- Needed: 60 a year, for a benchtop laboratory machine, indoors and dry.
- Holds a stepper motor on a flat base plate, and lets its short toothed belt be tensioned.
- Datum: centre of the motor's front face; x runs out along the shaft, y to the rear, z up.
- Motor: 42 mm square, 0.32 kg, pilot 22 mm in diameter and 2 mm high, M3 threads on a 31 mm square.
- Base plate: its top lies at z = -22.4.
- Driven shaft: parallel, at y = 28, z = 21. The belt runs at x = 13.5; the motor's pulley is 16 mm in diameter and ends at x = 18.
- The belt is endless and needs about 2 mm of change in centre distance.
- Belt pull: 63 N toward the driven shaft.

An upright face and a foot are all that is needed, so this is an L of 2 mm steel, laser-cut, bent once and zinc-plated.

- The belt pulls up with 63 x sin 37° = 38 N, 12.5 mm from the wall's middle. With the motor's weight that is about 550 N mm on a fold of 42 x 2 mm, or 20 MPa, which is low for mild steel.
- The wall is as wide as the motor, with a 22.3 mm hole for the pilot.
- The lower motor holes end 1.2 mm above the bend and would be drawn out of shape, so all four are drilled after bending.
- The foot reaches 28 mm forward. Its two M4 slots lie at x = 22, where a 7 mm head just clears the pulley's end at 18.
- The slots allow 3 mm along y. The belt slopes at 37°, so this changes the centre distance by 2.4 mm.

CAD program (build123d, mm):

```python
"""Y motor bracket. About the middle of the motor's face"""

import math
from build123d import *

SHEET = 1
FOOT_H, CHASSIS_T = 16, 8
BED_Z = FOOT_H + CHASSIS_T
LOOP_CENTRES, Y_LOOP_ANGLE, X_LOOP_ANGLE = 35, 37, 44  # loops of 110 slope down to the motors
MOTOR_W = 42
MOTOR_PILOT = 22
MOTOR_HOLES = [(u, v) for u in (-15.5, 15.5) for v in (-15.5, 15.5)]


def motor_offset(angle):
    """How far a motor lies beside and below the shaft that it drives."""
    return LOOP_CENTRES * math.cos(math.radians(angle)), LOOP_CENTRES * math.sin(math.radians(angle))


(Y_RUN, Y_DROP), (X_RUN, X_DROP) = motor_offset(Y_LOOP_ANGLE), motor_offset(X_LOOP_ANGLE)
SHAFT_Y = 194
SHAFT_Z = 67.5
Y_MOTOR = (-40, SHAFT_Y - Y_RUN, SHAFT_Z - Y_DROP)
BRACKET_T, BRACKET_FOOT, BRACKET_SLOTS = 2, 28, [(22, -13), (22, 13)]  # the screws stand clear of the belt
CLEARANCE = {2.5: 2.9, 3: 3.4, 4: 4.5, 5: 5.5}
WAY = {"+X": (1, 0, 0), "-X": (-1, 0, 0), "+Y": (0, 1, 0), "-Y": (0, -1, 0), "+Z": (0, 0, 1), "-Z": (0, 0, -1)}
HANGING = (Align.CENTER, Align.CENTER, Align.MAX)
CUT = Mode.SUBTRACT


def places(face, level, spots):
    """Places on the face that looks along `face`; spots are its two other coordinates, in the order x, y, z."""
    k = "XYZ".index(face[1])
    return [Plane((*s[:k], level, *s[k:]), x_dir=(0, 1, 0) if k == 0 else (1, 0, 0), z_dir=WAY[face]).location for s in spots]


def on(face, level, spots=((0, 0),)):
    return Locations(*places(face, level, spots))


def pad(sketch, axis, start, end, mode=Mode.ADD):
    """Extrudes a sketch of the two other coordinates along an axis."""
    plane = {"X": Plane.YZ.offset(start), "Y": Plane.XZ.offset(-start), "Z": Plane.XY.offset(start)}[axis]
    extrude(plane * sketch, end - start, dir=WAY["+" + axis], mode=mode)


def slots(spots, length, width, angle=0):
    with BuildSketch() as s:
        with Locations(*spots):
            SlotOverall(length, width, rotation=angle)
    return s.sketch


def bent(*corners, t=SHEET):
    """The section of a bent sheet, by its outer corners, turning left."""
    with BuildSketch() as s:
        with BuildLine():
            FilletPolyline(*corners, radius=2 * t)
            offset(amount=t, side=Side.LEFT)
        make_face()
    return s.sketch


def bore(d, depth):
    Cylinder(d / 2, depth, align=HANGING, mode=CUT)


floor = BED_Z - Y_MOTOR[2]
with BuildPart() as p:
    pad(bent((0, MOTOR_W / 2), (0, floor), (BRACKET_FOOT, floor), t=BRACKET_T), "Y", -MOTOR_W / 2, MOTOR_W / 2)
    with on("+X", BRACKET_T):
        bore(MOTOR_PILOT + 0.3, BRACKET_T)
    with on("+X", BRACKET_T, MOTOR_HOLES):
        bore(CLEARANCE[3], BRACKET_T)
    pad(slots(BRACKET_SLOTS, 7.5, CLEARANCE[4], 90), "Z", floor, floor + BRACKET_T, CUT)

result = p.part
```
